One screw sets the tension of a crawler's track by pushing a fork forward. Distances run back from the rear face of the fork's bridge, which is 19.05 mm thick with a 16.5 mm hole.

The screw turns in the bridge, pushes it with up to 12.6 kN, and must also pull it back. It works in a fixed M20 × 2.5 thread, 30 mm long. That thread begins at 135 mm in the middle position, at 167 mm with the fork fully forward, and at 83 mm with it drawn right back.

A fitter turns it with a 32 mm open spanner, through a window that reaches from 44 mm behind the face to 29 mm in front of it in the middle position. The fork's arm covers the window up to 19.5 mm behind the face, but for a notch 52 mm high for the lock. With the window's plate in place, the fork goes back 18 mm from the middle. A forked plate, jaws 32.55 mm apart, locks it between 12 and 18.5 mm. Mud and rain. 400 a year.

Spanner, lock and push all meet just behind the bridge, so I put a hexagon there and make the screw in one piece with it. C45 hexagon bar, 31.75 mm across flats, needs no work on its flats. It is 40 mm long, so that the spanner still finds it in the window, behind the fork's arm, as the fork moves. A head about 13 mm thick goes in until the fork is 12 mm back from the middle, where 44.5 − 12 − 19.5 = 13 mm stays open. Further back, the window's plate must come off first.

In front, a 16 mm nose turns in the bridge. The hexagon pushes through a 3 mm washer, and a circlip in a groove beyond the bridge pulls the fork back, with 1.3 mm of play, 0.1 mm of it in the groove. An M16 washer may be 0.3 mm over its thickness and the bridge's rolled steel 0.5 mm. With only 0.3 mm of play the circlip would then miss its groove by 0.5 mm; with 1.3 mm it has 0.5 mm to spare. The nose is 27 mm long, which leaves 2.65 mm beyond the groove. The play costs half a turn when the fork is drawn back.

The M20 part is 155 mm long, which puts the tail 198 mm behind the bridge. Fully forward, the fixed thread spans 167 to 197 mm and is still filled but for the end chamfer. Drawn back, with the play taken up, it stays 39 mm from the hexagon. The push gives 12,600 / 245 = 51 MPa.

A centre hole in the tail lets the tailstock hold the long end as the thread is cut. The screw is zinc plated.

CAD program (FreeCAD, mm):

```python
"""Tension screw. In one piece: the thread, the hexagon that pushes the fork, and the nose that turns in its bridge.

z runs forward from the hexagon's front face, which lies 3 mm behind the bridge's rear face.
"""

import math

import FreeCAD as App
import Part
from FreeCAD import Vector

BRIDGE_T = 19.05
SCREW_D = 20
SCREW_L = 155
SCREW_CENTRE = 5
SCREW_FLATS, SCREW_HEX_L, SCREW_WASHER_T = 31.75, 40, 3      # with the forked plate off, a 32 mm spanner takes it through the window
NOSE_D, NOSE_L, NOSE_PLAY, NOSE_CLIP = 16, 27, 1.2, (15.2, 1.1, 1)      # play for a thick washer and bridge; DIN 471 groove diameter, groove width, ring
NOSE_CLIP_Z = SCREW_WASHER_T + BRIDGE_T + NOSE_PLAY


def tan(degrees):
    return math.tan(math.radians(degrees))


def section(*corners):
    """Half section of a round piece; a corner is (radius, z)."""
    points = [Vector(x, 0, z) for x, z in corners]
    return Part.Face(Part.makePolygon(points + points[:1]))


def hexagon(flats, z):
    radius = flats / 2 / math.cos(math.radians(30))
    points = [Vector(radius * math.cos(math.radians(a)), radius * math.sin(math.radians(a)), z) for a in range(0, 360, 60)]
    return Part.Face(Part.makePolygon(points + points[:1]))


r, nose, tail, groove = SCREW_D / 2, NOSE_D / 2, -SCREW_HEX_L - SCREW_L, NOSE_CLIP[0] / 2
screw = hexagon(SCREW_FLATS, 0).extrude(Vector(0, 0, -SCREW_HEX_L))
screw = screw.fuse(
    section((0, tail + SCREW_CENTRE), (SCREW_CENTRE * tan(30), tail), (r - 2, tail), (r, tail + 2),
            (r, 0), (nose, 0), (nose, NOSE_CLIP_Z), (groove, NOSE_CLIP_Z),
            (groove, NOSE_CLIP_Z + NOSE_CLIP[1]), (nose, NOSE_CLIP_Z + NOSE_CLIP[1]), (nose, NOSE_L - 1), (nose - 1, NOSE_L), (0, NOSE_L))
    .revolve(Vector(0, 0, 0), Vector(0, 0, 1), 360)).removeSplitter()

result = screw
Part.show(result)
```
